- Front cover of a walking robot's lower leg, painted, the part people see first. No screws on its face.
- Datum: leg centre line on the floor; x forward, y left, z up.
- Rear cover: meets it at x −10, with half widths of 35 at z 88, 50 at z 182 and 45 toward z 334.
- Frame: a face at x 8 can be screwed through from behind at z 120 and 134, y 0. A 6 mm hole, 6 deep, looks forward at x 35, z 285.
- Knee: a 93 mm disc, fixed to the shin, is centred on x −13, z 352; the thigh's cover starts at z 369.
- A crank pin, reaching y −43, sweeps a 30 mm radius about x −3, z 259. Its rod comes forward to x 40 near the hem, between y −22 and −6.
- 200 a year, no tooling money.

No tool and a doubly curved shape point to sintered PA12, with a 2.4 mm wall.

To keep the face clean, two bosses inside take tapping screws that come through the frame from behind. At the top a 5.7 mm peg enters the frame's hole. It locates the cover sideways, but only the wall's own stiffness keeps the top from being pulled forward.

The linkage runs close. Along the crank pin's arc the wall is thinned from inside to 1.5 mm, and again at the hem in front of the rod, where a full wall would all but touch it. The outside stays smooth.

The knee's opening is 101 mm across, 4 mm clear of the disc all round, and in front the cover runs up to z 334. A flat strip runs down the front with 8 mm blended edges, and the hem is rounded to 2 mm.

The model, in build123d:

```python
"""Shin cover."""

import functools
import math
from bisect import bisect
from collections import namedtuple
from itertools import accumulate
from build123d import *

ANKLE_X = -3
ANKLE_Z = 67
KNEE_X, KNEE_Z = -13, 352
THIGH_RING_Z, RING_HEIGHT = 486, 8
WALL, SEAM, FACET_BLEND = 2.4, 0.3, 8  # cover wall; joint between covers
SHIN_ROWS = ((88, -23, 49, 35, 3.4, 3.6, -10), (120, -24, 50, 38, 3.2, 3.6, -10), (138, -29, 50, 42, 3, 3.4, -10), (158, -52, 51, 47, 2.8, 3.6, -10), (182, -68, 52, 50, 2.7, 3.9, -10),
             (215, -68, 53, 51, 2.8, 3.6, -10), (255, -61, 53, 50, 3.1, 3.2, -10), (300, -51, 48, 48, 3, 3.3, -10), (334, -45, 44, 45, 3.1, 3.3, -10))
SHIN_FACET = ((42.5, 80), (45, 215), (38, 345))  # the flat strip down the front, seen from the side
THIGH_ROWS = ((369, -44, 38, 42, 3.4, 2.6, -4), (405, -47, 43, 45, 2.9, 2.5, -2), (445, -51, 49, 50, 2.3, 2.2, 0), (THIGH_RING_Z - RING_HEIGHT / 2 - 1, -54, 54, 54, 2, 2, 0))
CUT = Mode.SUBTRACT
FAR = 300
SKETCH_PLANES = {"x": (Plane.YZ, (1, 0, 0)), "y": (Plane.XZ, (0, 1, 0)), "z": (Plane.XY, (0, 0, 1))}


def polar(radius, degrees):
    return radius * math.cos(math.radians(degrees)), radius * math.sin(math.radians(degrees))


def facing(point, way, across=None):
    """A place whose Z points that way."""
    return Plane(point, x_dir=across, z_dir=way).location


def disc(d, u=0, v=0):
    return Face(Wire.make_circle(d / 2, Plane((u, v, 0))))


def closed(bends):
    """A face from bends (start, middle, end), joined by straight lines."""
    edges = []
    for (a, middle, b), (c, _, _) in zip(bends, bends[1:] + bends[:1]):
        if (b - a).length > 1e-6:
            edges.append(Edge.make_three_point_arc(a, middle, b))
        if (c - b).length > 1e-6:
            edges.append(Edge.make_line(b, c))
    return Face(Wire(edges))


def outline(*corners):
    """A polygon through corners (u, v), or (u, v, radius) where it is rounded."""
    points, bends = [Vector(*c[:2]) for c in corners], []
    for k, (corner, p) in enumerate(zip(corners, points)):
        radius = corner[2] if len(corner) > 2 else 0
        a, b = (points[k - 1] - p).normalized(), (points[(k + 1) % len(points)] - p).normalized()
        half = math.radians(a.get_angle(b)) / 2
        reach = radius / math.tan(half)
        bends.append((p + a * reach, p + (a + b).normalized() * (radius / math.sin(half) - radius) if radius else p, p + b * reach))
    return closed(bends)


def oblong(u0, u1, v0, v1, radius=0):
    return outline((u0, v0, radius), (u1, v0, radius), (u1, v1, radius), (u0, v1, radius))


def arc_slot(radius, width, start, end):
    """A slot with round ends along a circle, anticlockwise from one angle to the other."""
    def tip(angle, way):
        return Vector(polar(radius, angle)) + Vector(polar(width / 2, angle + way * 90))

    outer, inner = ([Vector(polar(r, a)) for a in (start, (start + end) / 2, end)] for r in (radius + width / 2, radius - width / 2))
    return closed([outer, (outer[2], tip(end, 1), inner[2]), inner[::-1], (inner[0], tip(start, -1), outer[0])])


def prism(axis, sketch, start, end):
    """A sketch drawn out along x (it shows y, z), y (x, z) or z (x, y)."""
    plane, way = SKETCH_PLANES[axis]
    return Solid.extrude(sketch.moved(Pos(Vector(way) * start) * plane.location), Vector(way) * (end - start))


def spun(profile):
    """A profile of (radius, z) turned about Z."""
    return Solid.revolve(outline(*profile).moved(Plane.XZ.location), 360, Axis.Z)


def tube_profile(bore, d, z0, z1):
    return [(bore / 2, z0), (d / 2, z0), (d / 2, z1), (bore / 2, z1)]


def pattern(places, profile, mode=CUT):
    """One turned feature at each place."""
    feature = spun(profile)
    add([feature.moved(place) for place in places], mode=mode)


def drill(places, d, depth):
    pattern(places, tube_profile(0, d, -depth, 0))


Thread = namedtuple("Thread", "pitch clear recess head height key")
METRIC = {2: Thread(0.4, 2.4, 4.4, 3.8, 2, 1.5), 3: Thread(0.5, 3.4, 6, 5.5, 3, 2.5), 4: Thread(0.7, 4.5, 7.6, 7, 4, 3), 5: Thread(0.8, 5.5, 9.2, 8.5, 5, 4), 6: Thread(1, 6.6, 11, 10, 6, 5)}
TAPPING_D, TAPPING_PILOT, BOSS_D = 2.9, 2.3, 10.5
Screws = namedtuple("Screws", "seats size length grip")


def screws(points, way, size, length, grip):
    return Screws([facing(p, way) for p in points], size, length, grip)


def tap(places, size, depth, through=False, flat=False):
    """Tapped holes; a blind one has its drilled run-out, which ends in the drill's point or flat."""
    pitch = METRIC[size].pitch
    core, floor = (size - pitch) / 2, depth + 1.6 * pitch
    run_out = [(0, -depth)] if through else [(core, -depth), (core, -floor), (0, -floor - (0 if flat else core * math.tan(math.radians(20))))]
    pattern(places, [(0, 0), (size / 2, 0), (size / 2, -depth), *run_out])


def mouths(screws):
    """Of the threads or inserts that they go into."""
    return [seat * Pos(0, 0, -screws.grip) for seat in screws.seats]


def tapped(screws, through=None, flat=False):
    """The holes that they screw into: blind, or through a wall of that thickness."""
    depth = screws.length - screws.grip + 1.5 * METRIC[round(screws.size)].pitch
    if screws.size == TAPPING_D:
        drill(mouths(screws), TAPPING_PILOT, depth + 0.5)
    else:
        tap(mouths(screws), screws.size, through or depth, bool(through), flat)


def posts(screws, start, end, d=BOSS_D):
    """Bosses on the screws' axes, measured from the heads' seats outward."""
    post = spun(tube_profile(0, d, start, end))
    return [post.moved(seat) for seat in screws.seats]


def through_rows(rows, count):
    """Rows at even steps, on curves that pass through the given ones and never overshoot them."""
    steps = [math.hypot(b[0] - a[0], max(abs(v - u) for u, v in zip(a[1:4], b[1:4]))) for a, b in zip(rows, rows[1:])]
    rates = [[(v - u) / h for u, v in zip(a, b)] for a, b, h in zip(rows, rows[1:], steps)]
    slopes = [rates[0], *([2 * p * q / (p + q) if p * q > 0 else 0 for p, q in zip(a, b)] for a, b in zip(rates, rates[1:])), rates[-1]]
    out = []
    for i in range(count):
        s, k = i * sum(steps) / (count - 1), 0
        while k < len(steps) - 1 and s > steps[k]:
            s, k = s - steps[k], k + 1
        t, h = s / steps[k], steps[k]
        out.append([(1 + 2 * t) * (1 - t) ** 2 * a + t * (1 - t) ** 2 * h * p + t * t * (3 - 2 * t) * b + t * t * (t - 1) * h * q for a, b, p, q in zip(rows[k], rows[k + 1], slopes[k], slopes[k + 1])])
    return out


def section(z, back, front, half, full_front, full_back, widest, count=12):
    """Evenly spaced points round one row, anticlockwise from its rear left quarter."""
    fine = []
    for k in range(241):
        c, s = polar(1, k * 180 / 240)
        power, reach = (2 / full_front, front - widest) if c > 0 else (2 / full_back, back - widest)
        fine.append(Vector(widest + reach * abs(c) ** power, half * abs(s) ** power, z))
    run = [0, *accumulate((b - a).length for a, b in zip(fine, fine[1:]))]
    spots = [(bisect(run, s := run[-1] * k / count) - 1, s) for k in range(1, count)]
    left = [fine[i] + (fine[i + 1] - fine[i]) * ((s - run[i]) / (run[i + 1] - run[i])) for i, s in spots]
    points = [Vector(front, 0, z), *left, Vector(back, 0, z), *(Vector(p.X, -p.Y, z) for p in reversed(left))]
    return points[count - 3:] + points[:count - 3]


@functools.cache
def skin(rows, inset=0, shut=(False, False)):
    """The smooth solid through rows, or the one that lies inset within it; shut says which of its two ends are closed."""
    grid = [section(*row) for row in through_rows(rows, min(2 * len(rows) - 1, 21))]
    wires = []
    for i, ring in enumerate(grid):
        below, above = grid[max(i - 1, 0)], grid[min(i + 1, len(grid) - 1)]
        points = [p - (ring[(k + 1) % len(ring)] - ring[k - 1]).cross(above[k] - below[k]).normalized() * inset for k, p in enumerate(ring)]
        if inset and i in (0, len(grid) - 1):
            inward = inset if shut[i > 0] else -0.5
            level = ring[0].Z + (-inward if i else inward)
            if not shut[i > 0]:
                along = [b - a for a, b in zip(below, above)]
                points = [p + a * ((level - p.Z) / a.Z) for p, a in zip(points, along)]
            points = [Vector(p.X, p.Y, level) for p in points]
        wires.append(Wire([Edge.make_spline(points, periodic=True, parameters=list(range(len(points) + 1)))]))
    return Solid.make_loft(wires)


def behind(curve, inset=0):
    """All that lies behind a curve of (x, z), seen from the side."""
    points = [Vector(x - inset, z) for x, z in curve]
    corners = [points[-1], Vector(-FAR, points[-1].Y), Vector(-FAR, points[0].Y), points[0]]
    return prism("y", Face(Wire([Edge.make_spline(points), *(Edge.make_line(a, b) for a, b in zip(corners, corners[1:]))])), -FAR, FAR)


def faceted(body, curve, inset):
    """A skin with a flat down its front; outside, the flat's edges are blended."""
    body = (body & behind(curve, inset)).solid()
    flat = body.faces().filter_by(GeomType.EXTRUSION)[0]
    return body if inset else body.fillet(FACET_BLEND, [edge for edge in flat.edges() if edge.bounding_box().size.Z > 1])


X = Vector(1, 0, 0)
FOOT_PIN = (31, 14, 48)
SHIN_HALF = 18
CRANK_R = 30
Linkage = namedtuple("Linkage", "x z side droop socket")  # the drive's centre, the side of its output, the angles of its crank under level and of its socket
LINKAGES = {"Upper": Linkage(-3, 259, -1, 6, 185), "Lower": Linkage(-18, 189, 1, 10, 165)}
BLADE = 11  # half the depth of the ankle fork
SHIN_SCREWS = screws([(ANKLE_X - BLADE + 8, 0, z) for z in (120, 134)], -X, TAPPING_D, 25, 2 * BLADE - 8)
SHIN_PEG = facing((LINKAGES["Upper"].x + 38, 0, 285), X)


def bosses(solids, within):
    """Bosses that end inside the wall."""
    for solid in solids:
        add(solid & within)


def half_space(axis, side, at=0):
    return prism(axis, oblong(-2000, 2000, -2000, 2000), at + side * SEAM / 2, at + side * 2000)


KNEE_OPENING = 101
FOLD = 26.5
KNEE_BLEND = 10
HEM_R = 2
RELIEF_WALL, PIN_RELIEF, HEM_RELIEF = 1.5, (16, -35, 55), (-22, -6, 102)  # the shin cover is thinner beside the upper crank's pin (width, angles) and before its rod's foot (from, to, top)


def knee_hollow(way, inset=0):
    """What is scooped out behind the knee, above (1) or below (-1) it."""
    down, back = polar(1, FOLD)
    x, z = KNEE_X + inset * down, KNEE_Z + way * inset * back
    return prism("y", outline((x, z), (x - 200 * back, z + way * 200 * down), (x - 200, z - way * 30), (x, z - way * 30)), -FAR, FAR)


def knee_opening():
    """Round the discs, and across the front between thigh and shin."""
    opening = disc(KNEE_OPENING, KNEE_X, KNEE_Z) + oblong(KNEE_X, FAR, SHIN_ROWS[-1][0], THIGH_ROWS[0][0])
    return prism("y", opening.fillet_2d(KNEE_BLEND, [corner for corner in opening.vertices() if 0 < corner.X < FAR / 2]), -FAR, FAR)


def shin_body(inset):
    body = faceted(skin(SHIN_ROWS, inset), SHIN_FACET, inset)
    return (body if inset else body.fillet(HEM_R, body.faces().sort_by(Axis.Z)[0].edges())) - knee_hollow(-1, inset)


@functools.cache
def shin_shell():
    return shin_body(0) - shin_body(WALL) - knee_opening()


def linkage_rooms():
    """Where the upper crank's pin and its rod's lower end sweep along the shin cover."""
    upper, (start, end, top) = LINKAGES["Upper"], HEM_RELIEF
    return [prism("y", arc_slot(CRANK_R, *PIN_RELIEF).moved(Pos(upper.x, upper.z)), upper.side * SHIN_HALF, upper.side * FAR),
            prism("x", oblong(start, end, ANKLE_Z, top, 3), FOOT_PIN[0], FAR)]


with BuildPart() as cover:
    add(shin_shell() & half_space("x", 1, SHIN_ROWS[0][6]))
    add([shin_body(RELIEF_WALL) & room for room in linkage_rooms()], mode=CUT)
    peg = spun([(0, -5), (2.4, -5), (2.85, -4), (2.85, 0), (5, 0), (5, 30), (0, 30)]).moved(SHIN_PEG)
    bosses([*posts(SHIN_SCREWS, -80, -SHIN_SCREWS.grip, 9), peg], shin_body(WALL / 2))
    tapped(SHIN_SCREWS)

result = cover.part
```
